- Fixed shear edge for a plastic granulator. Two lie end to end in front of the rotor and two behind it: 160 a year.
- Datum: rotor axis. The seat is a plane through it, on a beam that begins 216 mm out.
- Rotor knives run on a 420 mm circle and press the edge towards the seat. Gap to set: 0.35 mm.
- Each knife has 400 mm of length between the machine's middle and a rotating end disc, which it must clear by 0.5 mm.
- Three M16 screws pass through at 252 mm, 135 mm apart, into a 25 mm clamp bar on the other face. Knife and bar share 52 mm of height.
- A rail at 306 mm holds the setting screws, 12.5 mm above the seat: two M10 that pull, 30 mm either side of the knife's middle, their tips at 276 mm, and two M12 that push.
- The knife must allow 8 mm of regrinding.
- Peak cut 1,450 N·m / 0.21 m = 6.9 kN. Dust.

Hardened D2 keeps its edge long and can be ground again. The knife is milled and tapped while soft, then hardened and ground.

It is 25 mm thick, which puts the setting screws at half its height. The edge is the corner away from the seat, 208.9 mm out, and overhangs the beam by only 7 mm. From there the front face falls back by 15°. A square face would put the lower corner at 208.9 mm too, inside the rotor's 210 mm radius.

Three slots, 18 mm wide with 10 mm between their end centres, let the knife move forward by the 8 mm ground off, with 1 mm to spare at each end. Two M10 threads in the back are 22 mm deep. The pull screws hold by 19 mm in a new knife and still by 11 mm in a fully reground one.

At 399 mm long, it has room for 0.5 mm to the end disc and 1 mm to its neighbour. The slots leave the M16 screws 1 mm of play either way along the knife, enough to let it touch the disc, so it must be set off the disc with a 0.5 mm feeler gauge before the screws are tightened.

The part in FreeCAD (millimetres):

```python
"""Bed knife.

The origin lies on the seat at the middle screw, 252 mm from the rotor axis.
x runs away from the rotor, y away from the seat and z along the edge.
"""

import math
import FreeCAD as App
import Part
from FreeCAD import Vector

PITCH = {4: 0.7, 5: 0.8, 6: 1, 8: 1.25, 10: 1.5, 12: 1.75, 16: 2, 20: 2.5}
CUT_R, KNIFE_GAP = 210, 0.35
BED_T, BED_L, BED_BACK, BED_RELIEF = 25, 399, 295, 15
BED_EDGE = math.sqrt((CUT_R + KNIFE_GAP) ** 2 - BED_T ** 2)
BED_BOLT_U = 252
BED_BOLT_STEP = 135
BED_SLOT = 10
BED_SLOT_W = 18
PULL_PAIR = 60


def both(half):
    return (-half, half)


def drill(shape, points, way, diameter, depth):
    for point in points:
        shape = shape.cut(Part.makeCylinder(diameter / 2, depth, Vector(*point), Vector(*way)))
    return shape


def tap(shape, points, way, size, depth):
    """A blind thread; its core hole goes three pitches deeper."""
    shape = drill(shape, points, way, size, depth)
    return drill(shape, points, way, size - PITCH[size], depth + 3 * PITCH[size])


heel = BED_EDGE + BED_T * math.tan(math.radians(BED_RELIEF))
corners = [(heel, 0), (BED_BACK, 0), (BED_BACK, BED_T), (BED_EDGE, BED_T), (heel, 0)]
profile = Part.makePolygon([Vector(u - BED_BOLT_U, v, -BED_L / 2) for u, v in corners])
knife = Part.Face(profile).extrude(Vector(0, 0, BED_L))

# the slots make up for regrinding
r = BED_SLOT_W / 2
x1 = -1
x2 = x1 + BED_SLOT
slot = Part.Face(Part.Wire([
    Part.LineSegment(Vector(x1, 0, r), Vector(x2, 0, r)).toShape(),
    Part.Arc(Vector(x2, 0, r), Vector(x2 + r, 0, 0), Vector(x2, 0, -r)).toShape(),
    Part.LineSegment(Vector(x2, 0, -r), Vector(x1, 0, -r)).toShape(),
    Part.Arc(Vector(x1, 0, -r), Vector(x1 - r, 0, 0), Vector(x1, 0, r)).toShape(),
])).extrude(Vector(0, BED_T, 0))
for z in (-BED_BOLT_STEP, 0, BED_BOLT_STEP):
    knife = knife.cut(slot.translated(Vector(0, 0, z)))

knife = tap(knife, [(BED_BACK - BED_BOLT_U, BED_T / 2, z) for z in both(PULL_PAIR / 2)], (-1, 0, 0), 10, 22)

result = knife
Part.show(result)
```
